An operator box hangs beside a welding machine's steel column, and two of these parts, one above the other, carry it. Measured outward from the column's side face, the box's flat back has M5 nuts at 94 and 204 mm, level with each other at each support. With its door, the box reaches 295 mm out from the same face. The box weighs about 12 kg, and someone may lean on its front with 300 N. The column is welded and painted, and the box must come off with a hex key from behind. We need 24 of these a year, for a dry workshop.

A plain cantilever is enough, so each support is a piece of 50 x 15 mm S235 flat bar, sawn to 224 mm and welded by its end to the column. That reaches 20 mm past the outer screw.

Leaning on the box bends the bar across its thin side. If one bar took the full 300 N at the box's far edge, the stress at the weld would be 300 × 295 / (50 × 15² / 6) = 47 MPa, which is low for mild steel. The box's weight acts across the 50 mm height, where the bar is stiffer.

Two 5.5 mm holes on the middle line take M5 screws from behind, into the nuts in the box. Before welding, the bar is only sawn and drilled.

The model, in FreeCAD:

```python
"""Panel rail. x runs outward from the box's near side, 54 mm out from the column's side face, so the welded end is at x = -54."""

import FreeCAD as App
import Part
from FreeCAD import Vector

CLEAR = {3: 3.4, 4: 4.5, 5: 5.5, 6: 6.6, 8: 9, 10: 11, 12: 13.5, 16: 17.5}
COLUMN_X = 905
COLUMN_W = 280
FRONT_T = 15
PANEL_AT = (1099, 1150, 1125)
PANEL_BOLTS = (40, 150)


def make_panel_rail():
    x0 = COLUMN_X + COLUMN_W / 2 - PANEL_AT[0]
    x1 = PANEL_BOLTS[1] + 20
    bar = Part.makeBox(x1 - x0, FRONT_T, 50, Vector(x0, 0, -25))
    holes = [
        Part.makeCylinder(CLEAR[5] / 2, FRONT_T, Vector(x, 0, 0), Vector(0, 1, 0))
        for x in PANEL_BOLTS
    ]
    return bar.cut(holes)


result = make_panel_rail()
Part.show(result)
```
